An engine's tail pipe is held at the silencer only, and its free end would shake. Support it from the engine's base plate, which rides on the same rubber mounts as the engine. 60 a year.

Take the mount bolt's axis, on the base plate's top face, as the datum:
- The pipe is stainless, 32 mm in diameter, and runs level along the machine. Its axis is 61.5 mm further out and 200 mm up.
- The M10 bolt is 20 mm long with a 16 mm hexagon head. It passes the 8 mm base plate into the mount, and at least 10 mm must stay in the mount's thread. No other bolt may be used.
- The stay carries about 0.4 kg of pipe, with jolts of 3 g.
- Exhaust heat, rain and constant vibration.

Base plate and engine move together, so the stay can be rigid. The bolt leaves 12 mm of thread in the mount and needs 10 mm, so the foot can be 2 mm thick at most. I use exactly that.

The piece is a 30 mm wide strip of 304 sheet, laser-cut and folded once. Stainless stands the heat and welds directly to the stainless pipe. The foot has an 11 mm hole and runs 20 mm out to the fold, clear of the bolt's head. From there the strip rises straight toward the pipe's axis, at 78 degrees, and ends on its surface.

The pipe's share at 3 g is 12 N. Sideways it acts 200 mm above the foot, which sees 12 x 200 / 20 = 120 MPa; 304 yields at about 200.

The part in CadQuery (millimetres):

```python
"""Pipe stay. From under the right rear mount's bolt up to the tail pipe."""

import cadquery as cq

CRANK_H = 135
MOUNT_Y = 235
SILENCER = (-46, 144)
SILENCER_HALF = 140
PIPE_D = 32
GASKET_T = 1.5
PIPE_OUT = 155
PIPE_DROP = 79
PIPE_STAY_T = 2
PIPE_STAY_W = 30
METRIC = {3: (5.5, 2, 2.4, 0.5, 3.4), 4: (7, 2.8, 3.2, 0.7, 4.5), 5: (8, 3.5, 4.7, 0.8, 5.5), 6: (10, 4, 5.2, 1, 6.6), 8: (13, 5.3, 6.8, 1.25, 9),
          10: (16, 6.4, 8.4, 1.5, 11), 12: (18, 7.5, 10.8, 1.75, 13), 16: (24, 10, 14.8, 2, 17.5)}


def clear(thread):
    return METRIC[thread][4]


knee = cq.Vector(20, 0)
pipe = cq.Vector(SILENCER_HALF + GASKET_T + PIPE_OUT - MOUNT_Y, CRANK_H + SILENCER[1] - PIPE_DROP)
way = (pipe - knee).normalized()
end = pipe - way * (PIPE_D / 2)
far_end = end + cq.Vector(-way.y, way.x) * PIPE_STAY_T
far_knee = knee + cq.Vector(-way.y / (1 + way.x), 1) * PIPE_STAY_T

stay = (
    cq.Workplane("YZ")
    .polyline([
        (-16, 0),
        (knee.x, knee.y),
        (end.x, end.y),
        (far_end.x, far_end.y),
        (far_knee.x, far_knee.y),
        (-16, PIPE_STAY_T),
    ])
    .close()
    .extrude(PIPE_STAY_W / 2, both=True)
    .edges(cq.selectors.NearestToPointSelector((0, knee.x, knee.y)))
    .fillet(2 * PIPE_STAY_T)
    .edges(cq.selectors.NearestToPointSelector((0, far_knee.x, far_knee.y)))
    .fillet(PIPE_STAY_T)
    .cut(cq.Workplane("XY").circle(clear(10) / 2).extrude(PIPE_STAY_T))
)

result = stay
```
